Each lifting rotor of a drone turns on a short upright shaft, fixed in an aluminium rotor cap.

Depths run down from the cap's flat top.
- The cap's bore is 12 H7, from 0 to 13 mm. The shaft must turn with the cap.
- Two bearings with 12 mm bores sit at 13 to 21 and 33 to 41 mm, with a loose spacer between their inner rings.
- A washer, 17 mm across with a 6.4 mm hole, must be drawn up against the lower ring to clamp rings and spacer against the cap.
- The propeller hub lies on the cap's top and needs centring in its 16 mm bore.
- Lift pulls the cap upward with up to 225 N. Torque goes from cap to hub through other screws.
- Speed: 3,700 rpm. Moist air and spray.
- Quantity: 800 a year.

Lift tries to pull the cap off the top of the shaft, so the shaft has a head. It is 15.94 mm across and 2 mm high, rests on the cap, and also centres the hub in its 16 mm bore.

Below the head the shaft is 12.03 mm for 12 mm, an s6 press fit in the cap. It then steps down to a 12 k6 seat for both bearings, so they pass over it without the cap's heavier press.

The shaft ends at 40 mm, 1 mm inside the lower ring. The washer therefore always reaches the ring before the shaft. An M6 thread, 11 mm deep, takes the screw that draws it up.

Strength doesn't decide the size. The tightened M6 screw pulls with about 6 kN, and lift adds at most 225 N. On the 85 mm² left round the thread that is about 73 MPa, and 303 bears at least 190 MPa before it yields. Stainless 303 turns well and resists spray. Both seats and the thread are cut in one chucking, so they run true to each other.

The part in FreeCAD (millimetres):

```python
"""Rotor shaft. z points up, and the cap's flat top is z = 90."""

import FreeCAD as App
import Part
from FreeCAD import Vector

PITCH = {2.5: 0.45, 3: 0.5, 4: 0.7, 5: 0.8, 6: 1}  # ISO 261 coarse threads
BEARING = (12, 28, 8)
BEARINGS_Z = (49, 69)
CAP_TOP = 90
PILOT_D = 16
PILOT_H = 2


def hole(shape, d, start, end):
    return shape.cut(Part.makeCylinder(d / 2, end - start, Vector(0, 0, start)))


def tapped(shape, m, start, end):
    """A blind thread, with its core hole three pitches deeper."""
    shape = hole(shape, m, start, end)
    return hole(shape, m - PITCH[m], start, end + 3 * PITCH[m])


def spun(outline):
    """An outline of (radius, z), revolved about z."""
    points = [Vector(r, 0, z) for r, z in outline]
    section = Part.Face(Part.makePolygon(points + points[:1]))
    return section.revolve(Vector(0, 0, 0), Vector(0, 0, 1), 360)


SHAFT_END, SHAFT_PRESS, SHAFT_THREAD = BEARINGS_Z[0] + 1, 0.03, 11  # it ends inside the lower ring, which its washer always reaches


def shaft_outline():
    r, step = BEARING[0] / 2, BEARINGS_Z[1] + BEARING[2] + 0.5
    tight, top = r + SHAFT_PRESS / 2, CAP_TOP + PILOT_H
    return [
        (0, SHAFT_END),
        (r - 0.5, SHAFT_END),
        (r, SHAFT_END + 0.5),
        (r, step),
        (tight, step + 0.5),
        (tight, CAP_TOP),
        (PILOT_D / 2 - 0.03, CAP_TOP),
        (PILOT_D / 2 - 0.03, top - 0.4),
        (PILOT_D / 2 - 0.43, top),
        (0, top),
    ]


shaft = spun(shaft_outline())
shaft = tapped(shaft, 6, SHAFT_END, SHAFT_END + SHAFT_THREAD)

result = shaft
Part.show(result)
```
